The elbow joint of a small robot arm is driven by a belt. This shaft takes the torque from the belt pulley to the cam of a strain wave reducer. Positions are measured along the axis from the reducer's mounting seat.

- Cam: 10 mm bore, from 13 to 27 mm.
- Two ball bearings, 10 x 22 x 6 mm, side by side from 30 to 42 mm.
- Pulley: 10 mm bore, from 42 to 58.7 mm.
- Both hubs have a keyway 3 mm wide and 1.4 mm deep, for 3 x 3 x 10 mm keys.
- Peak torque 1.3 N m, reversing constantly, at up to 5,000 rpm.
- Neither hub may work loose or shift along the shaft.
- The cam end runs in grease, the pulley end dry.
- 400 a year.

The torque reverses all day, so neither hub should rely on a set screw. Each gets a key, and an end screw clamps it against a shoulder.

The shaft is turned from C45, from both ends. A 13 mm collar between 27 and 30 mm serves both sides: the cam is drawn against one face, and the pulley clamps the two bearings' inner rings against the other. The bearing journal is 0.004 mm over 10 mm for a light press. The hub seats are 0.02 mm under, so the hubs slide on.

Both ends stop 0.5 mm short of the hub faces, so a washer under the M4 end screw bears on the hub and not on the shaft. The key seats are 1.8 mm deep, which leaves 1.2 mm of key in the hub. At 1.3 N m the key carries 1.3 / 0.005 = 260 N on 1.2 x 7 mm, or 31 MPa, which is low for steel.

The model, in build123d:

```python
"""J3 shaft."""

import math
from typing import NamedTuple
from build123d import *

UP = (0, 0, 1)
DOWN = (0, 0, -1)
RIGHT = (0, 1, 0)
REAR = (1, 0, 0)
SLIP = 0.02
JOURNAL_PRESS = 0.004
PITCH = {3: 0.5, 4: 0.7, 5: 0.8, 6: 1, 8: 1.25, 10: 1.5, 12: 1.75, 16: 1.5}
J3_SEAT = -47
J3_BELT_Y = -100


class Hat(NamedTuple):
    """Strain wave unit with a flanged flexspline and a crossed roller bearing."""
    size: int
    ratio: int
    rated: float  # largest mean torque
    outer: float
    ring: float  # circular spline
    length: float
    width: float  # of the bearing's outer ring
    outer_pcd: float
    ring_pcd: float
    count: int
    screw: int
    bore: float
    grams: int

    @property
    def cup(self):
        return round(2.54 * self.size)

    @property
    def top(self):
        """Where cup and wave generator end."""
        return self.length - 2

    @property
    def hub(self):
        """Where the wave generator's hub begins."""
        return self.top - round(self.size / 3) - CAM_HUB


class Belt(NamedTuple):
    """HTD 3M belt with its two pulleys."""
    teeth: int
    width: float
    driver: int
    driven: int

    @property
    def centres(self):
        free = BELT_PITCH * (self.teeth - (self.driver + self.driven) / 2)
        step = BELT_PITCH * (self.driven - self.driver) / (2 * math.pi)
        return (free + math.sqrt(free ** 2 - 8 * step ** 2)) / 4

    @property
    def pulley_width(self):
        return self.width + 1 + 2 * PULLEY_RIM


BELT_PITCH = 3
PULLEY_RIM = 0.7
J3_UNIT = Hat(20, 120, 64, 90, 70, 29, 20, 84, 62, 12, 3, 10, 810)
J3_BELT = Belt(140, 9, 30, 30)
J3_KEY = 3
J3_KEY_L = 10
J3_KEY_SEAT = 1.8
CAM_HUB = 7


def tan(a):
    return math.tan(math.radians(a))


def ahead(at, way, distance):
    return tuple(p + distance * w for p, w in zip(at, way))


def facing(at, way, x=None):
    """The plane through at that looks along way."""
    return Plane(origin=at, x_dir=x or (RIGHT if way[0] else REAR), z_dir=way)


def rod(at, way, d, length, draft=0):
    if draft:
        return Solid.make_cone(d / 2, d / 2 - length * tan(draft), length, facing(at, way))
    return Solid.make_cylinder(d / 2, length, facing(at, way))


def block(x0, x1, y0, y1, z0, z1):
    return Solid.make_box(x1 - x0, y1 - y0, z1 - z0, Plane((x0, y0, z0)))


def revolved(profile, plane=Plane.XY):
    """Corners (radius, height), or (radius, height, blend), turned about the plane's normal."""
    with BuildPart() as body:
        with BuildSketch(Plane(plane.origin, plane.x_dir, -plane.y_dir)) as half:
            with BuildLine():
                Polyline(*[p[:2] for p in profile], close=True)
            make_face()
            for r, h, blend in [p for p in profile if len(p) == 3]:
                fillet(half.vertices().sort_by_distance((r, h, 0))[0], blend)
        revolve(axis=Axis(plane.origin, plane.z_dir))
    return body.part.solid()


def slab(at, way, width, height, corner, length, draft=0, x=None):
    """A rounded rectangle drawn out from at along way."""
    with BuildPart() as body:
        for reach in (0, length) if draft else (0,):
            lean = reach * tan(draft)
            with BuildSketch(facing(ahead(at, way, reach), way, x)):
                RectangleRounded(width - 2 * lean, height - 2 * lean, corner)
        loft(ruled=True) if draft else extrude(amount=length)
    return body.part.solid()


class Cut(NamedTuple):
    """One machined feature. It starts at each of spots and goes depth into the metal; way points out at the tool."""
    kind: str
    name: str
    spots: list
    way: tuple
    size: object = None
    depth: float = 0
    extra: object = None


def channelled(name, line, way, width, depth):
    """A groove as wide as its cutter, along a line on the face."""
    at = tuple(line.position_at(0))
    return Cut("groove", name, [at], way, width, depth, facing(at, way).to_local_coords(Wire(line.edges())))


def tapped(name, spots, way, m, depth, through=False):
    return Cut("tap", name, spots, way, m, depth, through)


def drill_point(d, depth):
    return [(d / 2, -depth), (0, -depth - d / 2 * tan(20))]


def cutter(cut):
    """What one feature takes away, below the origin."""
    size, depth = cut.size, cut.depth
    if cut.kind in ("face", "flat"):
        return block(-size[0] / 2, size[0] / 2, -size[1] / 2, size[1] / 2, -depth, 0)
    if cut.kind == "pocket":
        return slab((0, 0, -depth), UP, *size, depth)
    if cut.kind == "relief":
        return cutter(cut._replace(kind="face")) - [rod((pad.X, pad.Y, 0), DOWN, cut.extra[1], depth) for pad in cut.extra[0]]
    r = size / 2
    if cut.kind in ("groove", "under"):
        band = Face(cut.extra.offset_2d(r))
        return Solid.extrude((band - Face(cut.extra.offset_2d(-r))).face() if cut.extra.is_closed else band, (0, 0, -depth))
    if cut.kind == "slot":
        with BuildSketch() as slot:
            SlotCenterPoint((0, 0), cut.extra, size)
        return Solid.extrude(slot.face(), (0, 0, -depth))
    if cut.kind == "seat":
        lead, angle = cut.extra
        return revolved([(0, 0), (r + lead * tan(angle), 0), (r, -lead), (r, -depth), (0, -depth)])
    if cut.kind == "mark":
        return revolved([(0, 0), (r, 0), (r, -depth), (0, -depth - r * tan(31))])
    if cut.kind == "drill":
        return revolved([(0, 0), (r, 0), *drill_point(size, depth + 0.5)])
    if cut.kind == "sink":
        return revolved([(0, 0), (cut.extra / 2, 0), (r, r - cut.extra / 2), *drill_point(size, depth + 0.5)])
    if cut.kind == "ream":
        return revolved(list(dict.fromkeys([(0, 0), (r, 0), (r, -depth), (r - 0.1, -depth), *drill_point(size - 0.2, depth + cut.extra)])))
    if cut.kind == "tap":
        core, thread = size - PITCH[size], depth + 2 * PITCH[size] * cut.extra
        return revolved([(0, 0), (r, 0), (r, -thread), (core / 2, -thread), *drill_point(core, thread + 2 * PITCH[size])])
    island = cut.extra / 2 if cut.kind == "round" else 0
    return revolved([(island, 0), (r, 0), (r, -depth), (island, -depth)])


def machined(blank, cuts):
    """The blank with its features cut."""
    with BuildPart() as piece:
        add(blank)
        add([tool.moved(facing(spot, cut.way).location) for cut in cuts for tool in [cutter(cut)] for spot in cut.spots], mode=Mode.SUBTRACT)
    return piece.part


def hollowed(outer, *rooms):
    with BuildPart() as casting:
        add(outer)
        for room in rooms:
            add(room, mode=Mode.SUBTRACT)
    return casting.part


def stepped(start, *steps, edge=0.3, inside=False):
    """Corners (radius, height) of a turned outline. steps: (diameter, end); outer corners are chamfered, save where the step is 0.6 mm high or less."""
    sign, corners = -1 if inside else 1, []
    for k, (d, end) in enumerate(steps):
        drops = [min(edge, sign * (d - steps[j][0]) / 2 - 0.5) if 0 <= j < len(steps) else edge for j in (k - 1, k + 1)]
        first, last = [drop if drop > 0.1 and d else 0 for drop in drops]
        corners += [(d / 2 - sign * first, start), (d / 2, start + first), (d / 2, end - last), (d / 2 - sign * last, end)]
        start = end
    return list(dict.fromkeys(corners))


class Turned(NamedTuple):
    """Outside and bore, both from low z to high, and what is milled afterwards."""
    outside: list
    bore: list = ()
    cuts: list = ()


def key_seat(name, middle, d=J3_UNIT.bore, key=J3_KEY, length=J3_KEY_L, depth=J3_KEY_SEAT):
    ends = [(d / 2, 0, middle + side * (length - key) / 2) for side in (-1, 1)]
    return channelled(name, Edge.make_line(*ends), REAR, key, depth)


J3_BEARINGS = (30, 36)
J3_PULLEY = J3_SEAT - J3_BELT_Y
J3_KEYS = ((J3_UNIT.hub + J3_UNIT.top) / 2, J3_PULLEY - 2)
J3_PULLEY_END = J3_PULLEY + J3_BELT.pulley_width / 2
J3_SHAFT = Turned(  # an end screw clamps each hub: the cam to the collar, the pulley to the bearings
    stepped(J3_UNIT.hub + 0.5, (10 - SLIP, J3_UNIT.top), (13, J3_BEARINGS[0]), (10 + JOURNAL_PRESS, J3_BEARINGS[1] + 5.5), (10 - SLIP, J3_PULLEY_END - 0.5)), (),
    [key_seat("cam key", J3_KEYS[0]), key_seat("pulley key", J3_KEYS[1]),
     tapped("cam screw", [(0, 0, J3_UNIT.hub + 0.5)], DOWN, 4, 8), tapped("pulley screw", [(0, 0, J3_PULLEY_END - 0.5)], UP, 4, 8)])
piece = J3_SHAFT

axis = [(0, piece.outside[0][1]), (0, piece.outside[-1][1])]
bore = list(piece.bore or axis)
on_axis = [k for k, (r, _) in enumerate(bore) if not r]
blank = revolved(list(dict.fromkeys(piece.outside)) + [p for k, p in enumerate(bore) if k not in on_axis[1:-1]][::-1])

result = machined(blank, piece.cuts) if piece.cuts else hollowed(blank)
```
